Hold a brush gearmotor in line with a driven shaft. 300 a year, in spray.

Datum: the centre of the motor's face, with z toward the shaft; angles from horizontal aft, turning upward.
- The motor has a pilot 22 mm across and 3 mm long, and four M4 threads on a 37 mm circle, at 45 degrees. It weighs 1.5 kg and gives up to 10 N m.
- A coupling, 20 mm across, fills z 4 to 30. Its set screws, at z 9.5 and 24.5, are turned from above.
- A flat plate, 5 mm thick, starts at z 26; screws and dowels pass it freely. The case behind it has two M5 threads, 31 mm from the axis toward 230 degrees and 15 mm either side of that line. It also has two 4 mm dowel holes at radius 21, at -22 and -158 degrees.
- A rail, 30 mm square, runs beside the motor as far as the plate. Its near face is 38.3 mm forward of the axis, and it lies from 5.3 to 35.3 mm below the axis.

The torque must not shift the motor off the shaft's line.

Alignment is the job, so this is milled from 6061-T6, with its pilot bore and dowel holes finished to size, then powder-coated with the seats masked.

It is 26 mm long. One 22 mm bore locates the motor's pilot and also clears the coupling by 1 mm all round. The motor bolts to a 5 mm flange from the other side, the lower two screws through 8 mm wells. Above the axis the body is cut away behind the flange, so a key reaches both set screws.

A foot runs toward the two M5 screws, which only clamp. It clears the rail by 0.9 mm. Two 4 mm dowels, 8 mm deep, take the torque: they stand 39 mm apart, so 10 N m puts 257 N on each. Where they cross the plate they stand free for 5 mm, and 257 N x 2.5 mm bends them with about 100 MPa, which is low for steel. A 5 x 2 mm groove at the lowest point drains the bore.

CAD program (build123d, mm):

```python
"""Motor mount. Takes the motor's pilot at z = 0, and is dowelled to the chain case; open above the coupling, for its set screws."""

from math import cos, radians, sin, sqrt
from build123d import *

SIDES = (1, -1)
ON_BASE = (Align.CENTER, Align.CENTER, Align.MIN)
CLEAR = {3: 3.4, 4: 4.5, 5: 5.5, 6: 6.6, 8: 9.0}
POINT = 0.3  # length of a drill's point for each millimetre of its diameter
LEAD = 0.5  # lead-in chamfer of seats and shaft ends
HEAD_HALF = 604
CHAIN_ANGLE = 50
MOTOR_X = 578
MOTOR_PILOT = 22
MOTOR_PCD = 37
MOUNT_R, MOUNT_FLANGE, MOUNT_OPEN, MOUNT_EARS, MOUNT_EAR_R, MOUNT_BLEND = 26, 5, 3, (31, 15), 6, 9
MOUNT_LENGTH, MOUNT_WELL, MOUNT_DRAIN = HEAD_HALF - MOTOR_X, 8, (5, 2)
MOUNT_DOWEL = (4, 20)
MOUNT_DOWEL_R = 21
MOUNT_DOWEL_ANGLES = (-22, -158)
MOUNT_DOWEL_DEPTH = 8


def polar(radius, angle):
    return radius * cos(radians(angle)), radius * sin(radians(angle))


def square(reach):
    """The corners of a square, reach from its middle each way."""
    return [(a * reach, b * reach) for a in SIDES for b in SIDES]


def turned(*profile):
    """A half section of (radius, z) points, revolved about z."""
    with BuildPart() as part:
        with BuildSketch(Plane.XZ):
            Polygon(*profile, align=None)
        revolve(axis=Axis.Z)
    return part.part


def rod(d, z0, z1, mode=Mode.ADD):
    with Locations((0, 0, min(z0, z1))):
        Cylinder(d / 2, abs(z1 - z0), align=ON_BASE, mode=mode)


def block(xs, ys, zs, mode=Mode.ADD):
    with Locations(tuple(sum(span) / 2 for span in (xs, ys, zs))):
        Box(*(abs(b - a) for a, b in (xs, ys, zs)), mode=mode)


def drilled(d, depth):
    add(turned((0, 0), (d / 2, 0), (d / 2, -depth), (0, -depth - POINT * d)), mode=Mode.SUBTRACT)


def rims(part, d, *heights):
    """The round edges of one diameter about z, at these heights."""
    return [e for e in part.edges().filter_by(GeomType.CIRCLE) if abs(2 * e.radius - d) < 0.01 and any((e.arc_center - Vector(0, 0, z)).length < 0.01 for z in heights)]


def on_head(along, across):
    """A place along and across the chain case, from the motor's axis, as x (aft) and y (up)."""
    return tuple(Vector(along, across).rotate(Axis.Z, CHAIN_ANGLE))[:2]


MOUNT_SCREWS = [on_head(-MOUNT_EARS[0], s * MOUNT_EARS[1]) for s in SIDES]
MOUNT_DOWELS = [polar(MOUNT_DOWEL_R, angle) for angle in MOUNT_DOWEL_ANGLES]
DOWEL_DRILL, DOWEL_SPARE = MOUNT_DOWEL[0] - 0.2, 1.5


def dowel_hole(d):
    """Drilled and reamed, down from the present places."""
    drilled(DOWEL_DRILL, MOUNT_DOWEL_DEPTH + DOWEL_SPARE)
    rod(d, -MOUNT_DOWEL_DEPTH, 0, Mode.SUBTRACT)


MOTOR_SCREWS = square(MOTOR_PCD / sqrt(8))


def mount_outline():
    """A disc for the motor, and a foot along the chain case for two screws."""
    reach, half = (ear + MOUNT_EAR_R for ear in MOUNT_EARS)
    with BuildSketch() as outline:
        Circle(MOUNT_R)
        Rectangle(reach, 2 * half, rotation=CHAIN_ANGLE, align=(Align.MAX, Align.CENTER))
        along = Axis((0, 0, 0), polar(1, CHAIN_ANGLE))
        fillet(outline.vertices().group_by(along)[1], MOUNT_BLEND)
        fillet(outline.vertices().group_by(along)[0], MOUNT_EAR_R)
    return outline.sketch


with BuildPart() as mount:
    extrude(mount_outline(), amount=MOUNT_LENGTH)
    block((-2 * MOUNT_R, 2 * MOUNT_R), (-MOUNT_OPEN, 2 * MOUNT_R), (MOUNT_FLANGE, MOUNT_LENGTH), Mode.SUBTRACT)
    Hole(MOTOR_PILOT / 2)
    chamfer(rims(mount, MOTOR_PILOT, 0), LEAD)
    with Locations(*[(u, v, MOUNT_LENGTH) for u, v in MOTOR_SCREWS]):
        CounterBoreHole(CLEAR[4] / 2, MOUNT_WELL / 2, MOUNT_LENGTH - MOUNT_FLANGE)
    with Locations(*MOUNT_SCREWS):
        Hole(CLEAR[5] / 2)
    with Locations(*[(u, v, MOUNT_LENGTH) for u, v in MOUNT_DOWELS]):
        dowel_hole(MOUNT_DOWEL[0])
    block((-MOUNT_DRAIN[0] / 2, MOUNT_DRAIN[0] / 2), (-2 * MOUNT_R, 0), (MOUNT_LENGTH - MOUNT_DRAIN[1], MOUNT_LENGTH), Mode.SUBTRACT)

result = mount.part
```
